- Pushes and pulls a valve's carriage through a bellows, 50 mm each way.
- Datum: axis of the cross pin to the carriage; distances run outwards along the stem.
- Carriage end: a tongue 4 mm thick and 14 mm wide that reaches to +6 mm; its thick part starts at -7 mm. Pin: 4.95 mm. The carriage needs slight freedom to align itself.
- Passes through a fixed ring with a 19 mm bore.
- Outer end: welded into a ring with a 15 mm bore that starts at +143 mm; 5 mm of that bore is free for the stem.
- A non-rising spindle, 12 mm across at its stop, reaches in to +89.5 mm when the valve is open.
- 500 N along the axis, either way.
- Vacuum outside, air round the spindle; no leak between them. 150 °C.
- 400 a year.

The spindle needs room inside the stem, yet no air may reach the vacuum. So the stem is a 154 mm bar of 304L with a blind well, not a tube with a welded plug.

- The well is 13 mm across and 60 mm deep. It clears the spindle's tip by 1.5 mm at full opening and leaves a 1.5 mm wall in the 16 mm body.
- The outer end steps down to 14.95 mm for 5 mm, to locate in the ring for welding.
- The inner end is a 12 mm fork with a 4.2 mm slot, 12.5 mm deep. The tongue has 0.2 mm to align itself.
- The weakest section is beside the 5 mm pin hole: 500 N / 26 mm² = 19 MPa.

Turning gives the form; the slot and cross hole are milled and drilled afterwards.

The model, in build123d:

```python
"""Stem. The spindle's end runs in its blind well, on the air side.

z = 0 is the fork's tip, at -6 mm from the cross pin's axis; z runs outwards along the stem.
"""

from build123d import *

STROKE = 50
RESERVE = 1
OPENED = 16  # the stem's way out from shut
TONGUE_T = 4
TONGUE_END = 41
STEM_D, STEM_BORE, STEM_START, FORK_D, FORK_L, COUPLING_Y, COUPLING_D, FORK_PLAY = 16, 13, 29, 12, 16, 35, 5, 0.2
RING_H = 10
RING_BORE = 15
STEM_SPIGOT = 5
PIN_Y = 209
SLIP = 0.05
NUT_T = 10
STOP_T = 4
STOP_SCREW = 5
FORK_DEPTH = TONGUE_END - STEM_START + 0.5
NUT_Y = PIN_Y - NUT_T / 2
RING_Y = NUT_Y - RING_H
STEM_Y = OPENED + STEM_START
STEM_L, STEM_WELL = RING_Y + STEM_SPIGOT - STEM_Y, STROKE + STOP_T + STOP_SCREW + RESERVE
UP = (Align.CENTER, Align.CENTER, Align.MIN)


def turned(*steps, bore=0, z=0):
    """A solid of (diameter, length) steps that rise from z."""
    with BuildPart(mode=Mode.PRIVATE) as part:
        with BuildSketch(Plane.XZ):
            for diameter, length in steps:
                with Locations((bore / 2, z)):
                    Rectangle((diameter - bore) / 2, length, align=Align.MIN)
                z += length
        revolve(axis=Axis.Z)
    return part.part


with BuildPart() as stem:
    add(turned((FORK_D, FORK_L), (STEM_D, STEM_L - FORK_L - STEM_SPIGOT), (RING_BORE - SLIP, STEM_SPIGOT)))
    Box(FORK_D, TONGUE_T + FORK_PLAY, FORK_DEPTH, align=UP, mode=Mode.SUBTRACT)
    with Locations(Plane((0, 0, COUPLING_Y - STEM_START), z_dir=(0, 1, 0))):
        Hole(COUPLING_D / 2)
    with Locations((0, 0, STEM_L)):
        Hole(STEM_BORE / 2, STEM_WELL)

result = stem.part
```
